This plate hangs a small geared motor and a spindle housing, on one axis, from a gantry rail. 24 a year.

Take the shaft's axis as zero, y upwards. The rail is an 80 mm high aluminium extrusion whose lower edge is at y 36. Its face has two slots for M8 nuts, at y 56 and 96. The motor hangs below the rail, behind the plate; the housing sits in front.

The motor is 70 mm square with a 47.9 mm pilot, 2 mm high. Four M5 screws on an 82 mm circle, at 45 degrees, stand 8 mm out of its face. The housing has a 47.96 mm spigot, 3 mm long, and four M4 screws on a 64 mm circle, on the axes, that stand 8 mm out of its flange.

Motor and spindle must line up, since the shaft plugs into the spindle. A paper spool 76 mm in front of the rail adds up to 45 N, weight and pull together; torque is 1 N m.

Alignment is the main demand. One 48 mm bore right through the plate takes the motor's pilot from behind and the housing's spigot from in front, so both centre on the same surface. Together they fill 5 mm of its 10 mm length and cannot meet.

The plate is milled from flat 6061, 80 x 153 x 10 mm. Ten millimetres give both sets of screws their full 8 mm of thread, and the holes are simply tapped through. The M5 holes sit on the diagonals and the M4 holes on the axes, so they stay apart.

Above the bore the plate runs up the rail's face to y 112. Four M8 screws, 40 mm apart each way, reach both slots and stop it from turning.

The load is small: even across the middle, where the bore and two M4 holes leave 24 mm of width, 45 x 76 = 3420 N mm on a modulus of 400 mm³ gives 8.6 MPa.

The model, in CadQuery:

```python
"""Small motor plate."""

import cadquery as cq

CLEARANCE = {3: 3.4, 4: 4.5, 5: 5.5, 6: 6.6, 8: 9}
LEAD_IN = 0.5
PROFILE = 40
MOTOR_6W = {"frame": 70, "circle": 82}
MOTOR_GAP = 1


def spool_drop(motor):
    return PROFILE + MOTOR_GAP + motor["frame"] / 2


HOUSING_PILOT = 48

motor = MOTOR_6W

x0, x1 = -40, 40
y0, y1 = -41, spool_drop(motor) + 36
thickness = 10
middle = (y0 + y1) / 2
shaft = (0, -middle, thickness)
profile = (0, spool_drop(motor) - middle, thickness)

result = (
    cq.Workplane("XY")
    .box(x1 - x0, y1 - y0, thickness, centered=(True, True, False))
    # A fitted bore with its lead-in.
    .faces(">Z").workplane(origin=shaft)
    .hole(HOUSING_PILOT)
    .faces(">Z").edges("%CIRCLE").chamfer(LEAD_IN)
    # spool plate screws
    .faces(">Z").workplane(origin=profile)
    .rarray(40, PROFILE, 2, 2)
    .hole(CLEARANCE[8])
    # gearmotor screws, M5 threads right through
    .faces(">Z").workplane(origin=shaft)
    .polarArray(motor["circle"] / 2, 45, 360, 4)
    .hole(5)
    # housing screws, M4 threads right through
    .faces(">Z").workplane(origin=shaft)
    .polarArray(64 / 2, 0, 360, 4)
    .hole(4)
)
```
